Two rails form the chassis of a walk-behind snow pusher. Each links the axle, one side of the handle and the plate that carries the blade. Datum: the axle's axis, at mid-height of the rail.

- Axle: 20 mm tube, crossing the rail, fixed by an upright 4 × 30 mm spring pin that must not stick out.
- Blade plate: welded on top, from 84 mm ahead of the axle forwards. Its swivel axis is 179 mm ahead, and its foremost screws 205 mm. The rail must support the plate past those screws.
- Handle bracket: a folded U with cheeks 30.8 mm apart, straddling the rail and welded to it from 76 mm ahead to 35 mm behind.
- The folded handle comes to rest on the rail's tail, between the bracket's cheeks.
- Handle moment: 132 N·m per rail.
- Slush and salt; painted after welding.

Make 40,000 a year.

A 30 mm square tube fits between the bracket's cheeks with 0.8 mm to spare, and gives flat faces for every weld. It is S355 with a 1.5 mm wall, sawn to length and drilled.

The rail runs from 45 mm behind the axle to 211 mm ahead. The tail passes the bracket's lower edge by 10 mm, so the folded handle has something to lie on. The front end passes the centres of the foremost screws by 6 mm, so the plate is stiffened beside all of them.

The axle hole is 20.5 mm, which still passes the axle after painting. A 5 mm hole crosses it from top to bottom for the spring pin: the pin grips the axle, is loose in the rail, and ends flush with a 30 mm section.

These crossing holes make the weakest section, about 1,100 mm³. Even if the full 132 N·m passed there, the stress would be about 120 MPa, a third of yield.

The model, in CadQuery:

```python
"""Rail. It is drawn on end: z points ahead and y up, from the axle's axis at the rail's mid-height."""

import cadquery as cq

SHEET_T = 2
TOP_TAIL = 95
RAIL_WALL, RAIL_NOSE, RAIL_TAIL = 1.5, 32, 100  # the rails end ahead of the swivel's front screws, and behind the pivot
AXLE_BACK = 55
SWING_ROOM = 27  # from the handle's pivot to the rail and to the web of the handle bracket
AXLE_HOLE = 20.5
AXLE_PIN_HOLE = 5
LOWER = 30


def square_tube(size, wall, start, end):
    bore = (
        cq.Workplane("XY", origin=(0, 0, start))
        .rect(size - 2 * wall, size - 2 * wall)
        .extrude(end - start)
        .edges("|Z")
        .fillet(wall)
    )
    return (
        cq.Workplane("XY", origin=(0, 0, start))
        .rect(size, size)
        .extrude(end - start)
        .edges("|Z")
        .fillet(2 * wall)
        .cut(bore)
    )


result = (
    square_tube(LOWER, RAIL_WALL, AXLE_BACK - RAIL_TAIL,
                TOP_TAIL + SHEET_T + SWING_ROOM + AXLE_BACK + RAIL_NOSE)
    .cut(cq.Workplane("YZ").circle(AXLE_HOLE / 2).extrude(LOWER, both=True))
    .cut(cq.Workplane("XZ").circle(AXLE_PIN_HOLE / 2).extrude(LOWER, both=True))
)
```
